- Carries 384 polypropylene cups, moulded through it afterwards without bonding, in a disposable PCR plate; 2,000,000 a year.
- Datum: cup rim plane, mouths up, plate centre. Cups: 24 × 16 at 4.5 mm. Rims rest on the top face, 0.5 down. Necks: 3.45 mm there, 3.50 at 1.8 down, then 3.80, drafted 1°. Tips: 9.5 down.
- Foot: 127.76 × 85.48 mm, corners R1.6–4.8, flange 2.41 high, 1.27 or wider. Height to 12. The back right corner clears a 7 mm, 45° key.
- A 110 × 74 block enters below; the foot may pass the tips by 2.
- Gripper catches: 4 wide, 5 down from the top face, at ±40 on long sides, ±32.5 on ends, 21 beside the key.
- Stacked: tips 0.25 above the next rims, 0.3 sideways play at most.
- Loads: 26 N on the foot, 60 N hand pinch halfway up the middle of the long sides, 105 °C lid.

Flatness under a 105 °C lid points to polycarbonate, injection moulded. The deck is 1.8 mm thick because the holes leave webs of only 0.68 mm at its underside. The skirt is 1.5 mm and the foot wall 1.0, so melt gated on the deck's end margins runs from thick to thin.

The foot ends at 10.6 mm, 1.1 below the tips. The corner is cut 8 mm each way to clear the key. Windows 4.4 mm wide and 5.8 deep open through the deck's edge; with the skirt at 3° the mould halves shut off on each other there, without slides.

For stacking, eight 0.3 mm pads meet eight stepped lugs inside the foot. They set a 9.75 mm pitch, and the lug noses leave 0.25 mm of play. Ninety-six ejectors between the holes and ten on the margins push the deck evenly off its pins.

I estimate 29 MPa at 26 N on the foot, to be tested; 60 N there is too much.

The model, in CadQuery:

```python
"""Frame, drawn mouths down: Z runs from the cup rim plane toward the foot, and the brief's right is -X."""

from math import radians, sqrt, tan
import cadquery as cq

LENGTH, WIDTH, HEIGHT = 127.76, 85.48, 10.6
FLANGE_H, FLANGE_WALL, FLANGE_R, LEDGE_DEPTH = 2.41, 1.0, 2.0, 1.3
CUT_CORNER = 8  # beside well A24
DRAFT, SKIRT_DRAFT = 1, 3  # the skirt's is enough for the shut-offs that form the windows
DECK_T, WALL, SKIRT_R, INSIDE_R, EDGE_R = 1.8, 1.5, 2.2, 1.2, 0.3
SKIRT_INSET = 1.8  # from the footprint, where the skirt meets the flange
WINDOW_W, WINDOW_H = 4.4, 5.8  # gripper windows
WINDOW_X, WINDOW_Y, CORNER_WINDOW_Y = 40, 32.5, 21  # the last stands clear of the cut corner
EJECTOR_D, EJECTOR_DEPTH, EJECTOR_X, EJECTOR_PITCH, EJECTORS = 3.5, 0.1, 56.5, 16, 5  # ejector marks
FIELD_EJECTOR_D = 1.5  # one amid every four wells, so that the deck leaves its pins flat
GATE_X, GATE_Y, GATE_D = 59, 12, 1.5  # gate marks on the deck's end margins, no higher than the pads
PAD_X, PAD_Y, PAD_L, PAD_W, PAD_H = 49, 27, 3, 1.2, 0.3
LUG_W, LUG_LEAD_W, LUG_LEAD_H, STACK_PLAY = 1.0, 0.5, 0.25, 0.25  # the lugs, and their play a side
FILM_ROOM = 0.25  # between the tips and the rims below: film and a tip's gate mark take up to 0.1 each
COLUMNS, ROWS, PITCH = 24, 16, 4.5  # the printed row letters and column numbers are left off
RIM_H = 0.5
HOLE_D = 3.8
RIDGE_D, SHOULDER_H = 3.5, 0.5  # rim and shoulder shrink onto this ridge and lock the well
TIP_Z = 9.5
DECK_Z = RIM_H
PAD_Z = DECK_Z - PAD_H
UNDER_Z = DECK_Z + DECK_T
RIDGE_Z = UNDER_Z - SHOULDER_H
FLANGE_Z = HEIGHT - FLANGE_H
LEDGE_Z = HEIGHT - LEDGE_DEPTH
STACK_PITCH = TIP_Z + FILM_ROOM
SEAT_Z = PAD_Z + STACK_PITCH


def lean(height, angle):
    return height * tan(radians(angle))


def skirt_inset(z):
    return SKIRT_INSET + lean(FLANGE_Z - z, SKIRT_DRAFT)


COLLAR = [(RIDGE_D - 2 * lean(RIDGE_Z - DECK_Z, DRAFT), DECK_Z), (RIDGE_D, RIDGE_Z),
          (HOLE_D, RIDGE_Z), (HOLE_D + 2 * lean(SHOULDER_H, DRAFT), UNDER_Z)]


def well_grid():
    return cq.Workplane("XY").rarray(PITCH, PITCH, COLUMNS, ROWS)


def gate_grid():
    return cq.Workplane("XY").rarray(2 * GATE_X, 2 * GATE_Y, 2, 2)


def on_walls(x, y, corner_y):
    """Two places on each edge of the footprint, their Y pointing inward; corner_y is that beside the cut corner."""
    places = [(at, side * WIDTH / 2, 90 + 90 * side) for side in (-1, 1) for at in (-x, x)]
    places += [(LENGTH / 2, at, 90) for at in (-y, y)]
    places += [(-LENGTH / 2, at, -90) for at in (-y, corner_y)]
    return cq.Workplane("XY").pushPoints(
        [cq.Location(cq.Vector(px, py, 0), cq.Vector(0, 0, 1), turn) for px, py, turn in places]
    )


def copies(places, part):
    """The part at each of the places."""
    shape = part.val()
    return places.eachpoint(lambda loc: shape.moved(loc))


def turned(points):
    """A solid about Z through (diameter, z) points."""
    section = [(0, points[0][1]), *[(d / 2, z) for d, z in points], (0, points[-1][1])]
    return cq.Workplane("XZ").polyline(section).close().revolve(360, (0, 0, 0), (0, 1, 0))


def tier(top, bottom, inset, radius, angle):
    """The footprint with its cut corner, drawn in by inset at the top and narrowing toward the deck."""
    x, y, cut = LENGTH / 2 - inset, WIDTH / 2 - inset, CUT_CORNER - inset * (2 - sqrt(2))
    return (
        cq.Workplane("XY", origin=(0, 0, top))
        .polyline([(-x, -y), (x, -y), (x, y), (cut - x, y), (-x, y - cut)])
        .close()
        .extrude(bottom - top, taper=angle)
        .edges("not #Z")
        .fillet(radius)
    )


def across_wall(points, width, root_z, angle):
    """A section of (inset, z) points drawn along a wall, width wide at root_z, its two ends drafted."""
    low, high = min(z for _, z in points), max(z for _, z in points)
    half_low, half_high = (width / 2 - lean(z - root_z, angle) for z in (low, high))
    ends = (
        cq.Workplane("XZ")
        .polyline([(-half_low, low), (half_low, low), (half_high, high), (-half_high, high)])
        .close()
        .extrude(HEIGHT, both=True)
    )
    return cq.Workplane("YZ").polyline(points).close().extrude(width, both=True).intersect(ends)


def window():
    """A gripper window, in through the wall and the deck's edge."""
    top = DECK_Z + WINDOW_H
    return across_wall([(0, 0), (skirt_inset(0) + WALL, 0), (skirt_inset(top) + WALL, top), (0, top)], WINDOW_W, top, DRAFT)


def pad():
    """A stacking pad on the deck's edge, flush with the skirt and lower than the rims."""
    root, edge = DECK_Z + EDGE_R, skirt_inset(PAD_Z)
    points = [(edge, PAD_Z), (edge + PAD_W, PAD_Z), (edge + PAD_W + lean(root - PAD_Z, SKIRT_DRAFT), root), (skirt_inset(root), root)]
    return across_wall(points, PAD_L, DECK_Z, -SKIRT_DRAFT)


def lug():
    """A stepped rib on the ledge: its seat rests on a pad, and its nose, behind a lead-in, stands beside it."""
    nose = [(skirt_inset(z - STACK_PITCH) - STACK_PLAY, z) for z in (SEAT_Z, HEIGHT - LUG_LEAD_H)]
    points = [(FLANGE_WALL / 2, LEDGE_Z), *[(skirt_inset(z) + WALL, z) for z in (LEDGE_Z, SEAT_Z)], *nose,
              (nose[-1][0] - LUG_LEAD_W, HEIGHT), (FLANGE_WALL / 2, HEIGHT)]
    return across_wall(points, LUG_W, SEAT_Z, SKIRT_DRAFT)


def skirt_room():
    """The room inside foot and skirt, which takes the cycler's block."""
    under = cq.Workplane("XY", origin=(0, 0, UNDER_Z))
    ejectors = (
        under.rarray(2 * EJECTOR_X, EJECTOR_PITCH, 2, EJECTORS)
        .circle(EJECTOR_D / 2)
        .extrude(-EJECTOR_DEPTH, combine=False)
    )
    field_ejectors = (
        under.rarray(2 * PITCH, 2 * PITCH, COLUMNS // 2, ROWS // 2)
        .circle(FIELD_EJECTOR_D / 2)
        .extrude(-EJECTOR_DEPTH, combine=False)
    )
    return (
        tier(HEIGHT, LEDGE_Z, FLANGE_WALL, FLANGE_R - FLANGE_WALL, DRAFT)
        .faces("<Z")
        .edges()
        .fillet(EDGE_R)
        .cut(copies(on_walls(PAD_X, PAD_Y, PAD_Y), lug()))
        .union(tier(LEDGE_Z, UNDER_Z, skirt_inset(LEDGE_Z) + WALL, INSIDE_R, SKIRT_DRAFT))
        .union(ejectors)
        .union(field_ejectors)
    )


def frame_shell():
    """The frame without its well holes."""
    shell = tier(HEIGHT, FLANGE_Z, 0, FLANGE_R, DRAFT).union(
        tier(FLANGE_Z, DECK_Z, SKIRT_INSET, SKIRT_R, SKIRT_DRAFT)
    )
    shoulder = sorted(shell.faces("|Z").vals(), key=lambda face: face.Center().z)[1]
    edges = shell.faces("<Z").edges().vals() + shoulder.innerWires()[0].Edges()
    gate = turned([(GATE_D, PAD_Z), (GATE_D + 2 * lean(PAD_H, SKIRT_DRAFT), DECK_Z)])
    return (
        shell.newObject(edges)
        .fillet(EDGE_R)
        .cut(skirt_room())
        .cut(copies(on_walls(WINDOW_X, WINDOW_Y, CORNER_WINDOW_Y), window()))
        .union(copies(on_walls(PAD_X, PAD_Y, PAD_Y), pad()))
        .union(copies(gate_grid(), gate))
    )


result = frame_shell().cut(copies(well_grid(), turned(COLLAR)))
```
